The flue damper of a built-in fireplace sits out of reach above the opening, and this part lets a hand in the opening turn it by 80°. It pivots on a shoulder screw with an 8 mm shoulder, 4 mm long, which also holds a wave washer and a shim. The damper's shaft lies 402 mm above that pivot and has a 60 mm crank with an 8 mm pin, which swings 40° to each side of straight down. Below the pivot, 160 mm down, the part passes through a fixed slot 58.8 mm wide and 4 mm deep, whose ends should stop it. The opening's visible top edge is 211 mm below the pivot. When hot, the part is moved with a loose handle that has a 10 mm rod. A hand may push with 50 N against either stop. 600 are made each year.

At the ends of its swing the crank pin stands 38.6 mm to the side and 356 mm above the pivot, so the lever leans 6.2° each way. The pin's distance from the pivot changes from 342 to 358 mm. A slot 8.3 mm wide, running from 340 to 366 mm between its end centres, takes up that change.

The lever is a straight bar, 630 mm long, laser-cut from 3 mm S235 and painted. It needs no bends, and 3 mm leaves room on the 4 mm shoulder for the washer and shim. At 24 mm wide it meets the ends of the fixed slot just at 6.2°.

The lower end hangs 250 mm below the pivot, so it shows under the opening's edge. Its 11 mm hole for the handle's rod is 238 mm down and travels 51 mm. A 50 N push there, 78 mm beyond the stop, gives 14 MPa.

CAD program (CadQuery, mm):

```python
"""Damper lever."""

import cadquery as cq

PLATE = 3
SHAFT_Z = 1392
CRANK = 60
PIN_D = 8
LEVER_Z = 990
LEVER_DROP = 250
LEVER_WIDTH = 24
STUD_SLOT = 8.3
STEM_D = 10

near = SHAFT_Z - CRANK - LEVER_Z
lever = (
    cq.Workplane("XY")
    .pushPoints([(0, (near + 38 - LEVER_DROP) / 2)])
    .slot2D(near + 38 + LEVER_DROP, LEVER_WIDTH, 90)
    .pushPoints([(0, near + 11)])
    .slot2D(26 + PIN_D + 0.3, PIN_D + 0.3, 90)
    .pushPoints([(0, 0)])
    .circle(STUD_SLOT / 2)
    .pushPoints([(0, LEVER_WIDTH / 2 - LEVER_DROP)])
    .circle((STEM_D + 1) / 2)
    .extrude(PLATE)
)

result = lever
```
